The moving piece of a wafer lift joins a guide block to a 38.1 mm lift shaft, which the tool's own cap clamps down with M6 screws that are undone at service. From the middle of the block's top, with plus along the travel toward the motor: the shaft's axis is 42 mm up; the M6 stand at -35 and 0 along, 23.25 to each side; the block is 39 mm wide with M5 threads on 30 x 30 mm, 7.3 deep; seal strips beside it lie 1.4 mm lower. At the stops a chamber face comes to -50.7 and a housing to +42, the passage is 66 mm wide, and a sensor flag needs two M3 on the plus end, 28.5 mm to one side, 7 and 17 up. Thrust on the shaft peaks at 1,790 N; 300 a year.

It moves with the load and has deep holes from above, so I mill it from 6061-T6: 88 mm long, 64 wide and 34 high with its lips.

It runs from -50 to +38 mm, short of the chamber face and with 4 mm left for the flag. The cradle has the shaft's own diameter and is open at the top, so the cap can press the shaft down. A 9 mm groove along its bottom leaves two bearing bands.

Thrust at 42 mm gives 75 N m. Over the 30 mm between screw pairs that is 1.25 kN per M5. Their heads are sunk, with 14 mm under them, and stay below the shaft; M5 x 20 screws reach 6 mm into the block.

The M6 holes take 9 mm wire inserts, because aluminium threads wear when the cap is opened often. Lips 1 mm deep fit over the block's sides with 0.1 mm of play and keep the carriage straight.

The model, in FreeCAD:

```python
"""Carriage. The lift shaft is clamped in its cradle by the tool's own cap, on four M6."""

import FreeCAD as App
import Part
from FreeCAD import Vector

PITCH = {1.6: 0.35, 2: 0.4, 2.5: 0.45, 3: 0.5, 4: 0.7, 5: 0.8, 6: 1.0}
CLEAR = {1.6: 1.8, 2: 2.4, 2.5: 2.7, 3: 3.4, 4: 4.5, 5: 5.5}
COUNTERBORE = {1.6: 3.2, 2.5: 5.0, 3: 6.0, 4: 7.4, 5: 9.5}
AXIS_Z = 43  # the drive screw's axis, from the same base as SHAFT_Z; BLOCK_TOP is measured from this axis
SHAFT_Z = 100
BLOCK_W = 39
BLOCK_TOP = 15
BLOCK_HOLES = [(x, y) for x in (-15, 15) for y in (-15, 15)]
CARRIAGE_ENDS, CARRIAGE_W, CARRIAGE_H, CARRIAGE_EDGE = (-50, 38), 64, 33, 0.5
CRADLE_D, CRADLE_LEAD_IN, CRADLE_Z = 38.1, 1.5, SHAFT_Z - AXIS_Z - BLOCK_TOP  # for the 1.5 inch lift shaft
VENT_W, VENT_DEPTH = 9, 0.5
CARRIAGE_LIP, CARRIAGE_GRIP = 1, 14
LOAD_HOLES = [(x, y) for x in (-35, 0) for y in (-23.25, 23.25)]
INSERT_D, INSERT_L, INSERT_SINK, INSERT_MOUTH = 7.3, 9, 1, 9  # M6 wire thread inserts
FLAG_HOLES, FLAG_Y, FLAG_THREAD = (7, 17), -28.5, 6
DOWN = Vector(0, 0, -1)


def sink(d, depth, at, way=DOWN):
    return Part.makeCylinder(d / 2, depth, at, way)


def mouth(d, width, at, way=DOWN):
    return Part.makeCone(d / 2 + width, d / 2, width, at, way)


def drilled_depth(size, thread):
    return thread + 2.5 * PITCH[size]


def tapped(size, thread, at, way=DOWN):
    return [
        sink(size, thread, at, way),
        sink(size - PITCH[size], drilled_depth(size, thread), at, way),
    ]


far, near = CARRIAGE_ENDS
length = near - far

part = Part.makeBox(length, CARRIAGE_W, CARRIAGE_H + CARRIAGE_LIP, Vector(far, -CARRIAGE_W / 2, -CARRIAGE_LIP))
top_edges = [e for e in part.Edges if e.CenterOfMass.z > CARRIAGE_H - 0.01]
part = part.makeChamfer(CARRIAGE_EDGE, top_edges)

slot_w = BLOCK_W + 0.1
cuts = [Part.makeBox(2 * length, slot_w, CARRIAGE_LIP, Vector(-length, -slot_w / 2, -CARRIAGE_LIP))]

cradle = Vector(far, 0, CRADLE_Z)
along = Vector(1, 0, 0)
vent_h = CRADLE_D / 2 + VENT_DEPTH
cuts += [
    sink(CRADLE_D, length, cradle, along),
    mouth(CRADLE_D, CRADLE_LEAD_IN, cradle, along),
    Part.makeBox(length, VENT_W, vent_h, Vector(far, -VENT_W / 2, CRADLE_Z - vent_h)),
]

for x, y in BLOCK_HOLES:
    at = Vector(x, y, CARRIAGE_H)
    cuts += [
        sink(CLEAR[5], CARRIAGE_H + CARRIAGE_LIP, at),
        sink(COUNTERBORE[5], CARRIAGE_H - CARRIAGE_GRIP, at),
    ]

for x, y in LOAD_HOLES:
    at = Vector(x, y, CARRIAGE_H)
    cuts += [
        sink(INSERT_D, INSERT_SINK + INSERT_L + 2, at),
        sink(INSERT_D - PITCH[6], INSERT_SINK + INSERT_L + 5, at),
        mouth(INSERT_D, (INSERT_MOUTH - INSERT_D) / 2, at),
    ]

for z in FLAG_HOLES:
    cuts += tapped(3, FLAG_THREAD, Vector(near, FLAG_Y, z), Vector(-1, 0, 0))

for tool in cuts:
    part = part.cut(tool)

result = part.removeSplitter()
Part.show(result)
```
